We need the rear door of an indoor patrol robot, 60 a year. It closes the way to the battery and continues the body's white surface. Datum: floor under the wheel axle's middle, X forward, Y left.

The body's outer surface runs through x = -330, -325 and -314 at heights 215, 850 and 1,240 on the centreline, and x = -299, -303 and -295 at y = ±138. The side panels end at y = ±141, their feet at height 212. A black band continues up behind the door's foot to 228, 3.5 mm under the outer surface. A lamp's underside lies at 1,249.

Two hinge arms, 8 mm thick, meet the inside from heights 505.6 and 865.6. The door carries a 16 mm cam lock with 13.5 mm flats at y = -118, height 700, and a 22 mm emergency stop at y = 0, height 1,150. Visitors may lean on it with 100 N.

The surface is curved both ways and over a metre tall, and 60 a year cannot pay for an injection mould. I form the door from ABS sheet over a simple tool, cut it to size and paint it.

The wall is 3 mm, which leaves 0.5 mm over the black band behind the foot. The panel is 276 mm wide, so it has 3 mm to each side panel. It runs from 212, level with its neighbours' feet, to 1,248, 1 mm under the lamp. It weighs about 0.28 × 1.04 × 3.15 kg/m² = 0.9 kg, little for two hinge arms. Its bow of 20 to 30 mm over the width stiffens it against bending along its height, but not across, where it bends as plain sheet between the arms; the 100 N lean is to be tested.

The lock's hole is a double-D, 16.25 mm with 13.75 mm over the flats, so the lock cannot turn with its key. The stop button has a plain 22.5 mm hole. Both are made after forming, square to the surface where they sit.

The part in CadQuery (millimetres):

```python
"""Rear door."""

import math
import cadquery as cq

HEIGHT = 1500
WALL = 3
HEAD_INSET = 8
TOWER = [
    (40, -343, 343, 343, 0, 2, 2),
    (105, -343, 343, 343, 0, 2, 2),
    (215, -330, 320, 323, -6, 2, 2),
    (450, -328, 294, 298, -25, 2.1, 2.15),
    (650, -328, 271, 282, -45, 2.2, 2.3),
    (850, -325, 232, 263, -65, 2.1, 2.5),
    (1100, -319, 160, 236, -90, 2.2, 2.8),
    (1240, -314, 125, 219, -105, 2.5, 3),
    (1300, -312, 98, 207, -110, 2.4, 3),
    (1360, -310, 58, 184, -120, 2.2, 2.8),
    (1420, -307, 29, 170, -130, 2.2, 2.7),
    (1470, -304, 3, 160, -145, 2.2, 2.7),
    (1520, -300, -50, 148, -170, 2.3, 2.7),
]
SCREEN_TILT, SCREEN_X, SCREEN_Z = 21, 210, 956
CHEST_HALF, CHEST_FOOT, CHEST_TOP, CHEST_R = 158, -270, 335, 65  # in the screen's plane
CHEST_FLARE, CHEST_DEPTH, CHEST_BLEND, CHEST_EDGE, CROWN_R = 0.35, 220, 45, 22, 34
BEARINGS = [0, 9, 17, 23, 28, 32, 35, 37.5, 40, 42.5, 45, 48, 52, 57, 63, 70, 78, 87, 97, 108, 119, 130, 141, 151, 161, 171, 180]
LEVELS = [70, 90, 110, 135, 165, 200, 245, 300, 365, 430, 490, 540, 578, 605, 625, 641, 655, 667, 678, 688, 698, 708, 719, 731, 745, 762, 783, 810, 845, 890, 945, 1005,
          1060, 1110, 1150, 1182, 1207, 1227, 1244, 1260, 1275, 1290, 1305, 1321, 1338, 1357, 1378, 1400, 1422, 1442, 1459, 1473, 1484, 1493, 1499.5, 1504, 1506.7, 1507.9]
BAND_TOP = 212
DOOR_HALF = 138
DOOR_TOP = 1248
DOOR_LOCK_Y = -118
DOOR_LOCK_Z = 700
LOCK_D, LOCK_FLATS, LOCK_PLAY = 16, 13.5, 0.25  # 16 mm cam lock in its double-D hole
STOP_Z, STOP_HOLE = 1150, 22.5  # 22 mm panel device
UP = (0, 0, 1)
AHEAD = (1, 0, 0)
BACK = (-1, 0, 0)
LEFT = (0, 1, 0)
RIGHT = (0, -1, 0)
SIN, COS = math.sin(math.radians(SCREEN_TILT)), math.cos(math.radians(SCREEN_TILT))
FAR = 400


def polar(r, angle):
    return r * math.cos(math.radians(angle)), r * math.sin(math.radians(angle))


def tower_row(z):
    """The tower's sizes at a height, on curves through its rows that never overshoot them."""
    k = max(i for i, row in enumerate(TOWER[:-1]) if i == 0 or row[0] <= z)

    def rate(i, c):
        p, q = ((TOWER[j + 1][c] - TOWER[j][c]) / (TOWER[j + 1][0] - TOWER[j][0]) for j in (max(i - 1, 0), min(i, len(TOWER) - 2)))
        return 2 * p * q / (p + q) if p * q > 0 else 0

    a, b = TOWER[k:k + 2]
    h = b[0] - a[0]
    t = (z - a[0]) / h
    return [(1 + 2 * t) * (1 - t) ** 2 * a[c] + t * (1 - t) ** 2 * h * rate(k, c) + t * t * (3 - 2 * t) * b[c] + t * t * (t - 1) * h * rate(k + 1, c) for c in range(1, 7)]


def corner(a, b, r):
    """Distance from the rounded edge between two faces that lie a and b away."""
    return math.hypot(max(a + r, 0), max(b + r, 0)) + min(max(a, b) + r, 0) - r


def outside(x, y, z):
    """How far a point is outside the skin: the tower, with the chest blended on, faced for the screen and crowned."""
    rear, front, half, mid, n_front, n_rear = tower_row(z)
    long, n = (front - mid, n_front) if x > mid else (mid - rear, n_rear)
    tower = ((abs((x - mid) / long) ** n + abs(y / half) ** n) ** (1 / n) - 1) * half
    out, up = (x - SCREEN_X) * COS + (z - SCREEN_Z) * SIN, (z - SCREEN_Z) * COS - (x - SCREEN_X) * SIN
    chest = corner(abs(y) - CHEST_HALF, max(CHEST_FOOT - up, up - CHEST_TOP), CHEST_R) + CHEST_FLARE * out * (1 + out / CHEST_DEPTH)
    body = -corner(-tower, -chest, CHEST_BLEND)
    return corner(corner(body, out - HEAD_INSET, CHEST_EDGE), z - HEIGHT - HEAD_INSET, CROWN_R)


def skin_point(start, way):
    """Where a ray from inside meets the skin, and the normal there."""
    near, far = 0, 2 * FAR
    for _ in range(28):
        t = (near + far) / 2
        spot = [s + t * w for s, w in zip(start, way)]
        near, far = (t, far) if outside(*spot) < 0 else (near, t)
    spot = cq.Vector(*spot)
    steps = [cq.Vector(*w) * 0.02 for w in (AHEAD, LEFT, UP)]
    slope = [outside(*(spot + step).toTuple()) - outside(*(spot - step).toTuple()) for step in steps]
    return spot, cq.Vector(*slope).normalized()


def section(z):
    spine = 60 * math.sin(math.pi * min(z, 1100) / 1400) ** 2 - 170 * (max(z - 700, 0) / 800) ** 1.5  # runs behind the chest and up into the head
    return [skin_point((spine, 0, z), (*polar(1, a), 0)) for a in BEARINGS]


SECTIONS = [section(z) for z in LEVELS]


def hull(depth):
    """All that lies so far or further under the skin."""
    wires = []
    for z, row in zip(LEVELS, SECTIONS):
        left = [spot - normal * depth for spot, normal in row]
        if z in (LEVELS[0], LEVELS[-1]):
            left = [cq.Vector(p.x, p.y, left[0].z) for p in left]
        points = left[::-1] + [cq.Vector(p.x, -p.y, p.z) for p in left[1:-1]]
        parameters = [180 - a for a in BEARINGS[:0:-1]] + [180 + a for a in BEARINGS]
        wires.append(cq.Wire.assembleEdges([cq.Edge.makeSpline(points, periodic=True, parameters=parameters)]))
    return cq.Workplane(obj=cq.Solid.makeLoft(wires))


def seat(start):
    """The plane that touches the skin straight behind a point inside."""
    spot, normal = skin_point(start, BACK)
    across = cq.Vector(*RIGHT)
    return cq.Plane(spot, across - normal * across.dot(normal), normal)


door_lock_seat = seat((0, DOOR_LOCK_Y, DOOR_LOCK_Z))
stop_seat = seat((0, 0, STOP_Z))

lock_hole = (
    cq.Workplane(door_lock_seat)
    .workplane(offset=-10)
    .circle((LOCK_D + LOCK_PLAY) / 2)
    .extrude(20)
    .intersect(cq.Workplane(door_lock_seat).workplane(offset=-10).rect(2 * LOCK_D, LOCK_FLATS + LOCK_PLAY).extrude(20))
)
stop_hole = cq.Workplane(stop_seat).workplane(offset=-10).circle(STOP_HOLE / 2).extrude(20)

result = (
    cq.Workplane("XY", origin=(-FAR / 2, 0, BAND_TOP))
    .box(FAR, 2 * DOOR_HALF, DOOR_TOP - BAND_TOP, centered=(True, True, False))
    .intersect(hull(0))
    .cut(hull(WALL))
    .cut(lock_hole)
    .cut(stop_hole)
)
```
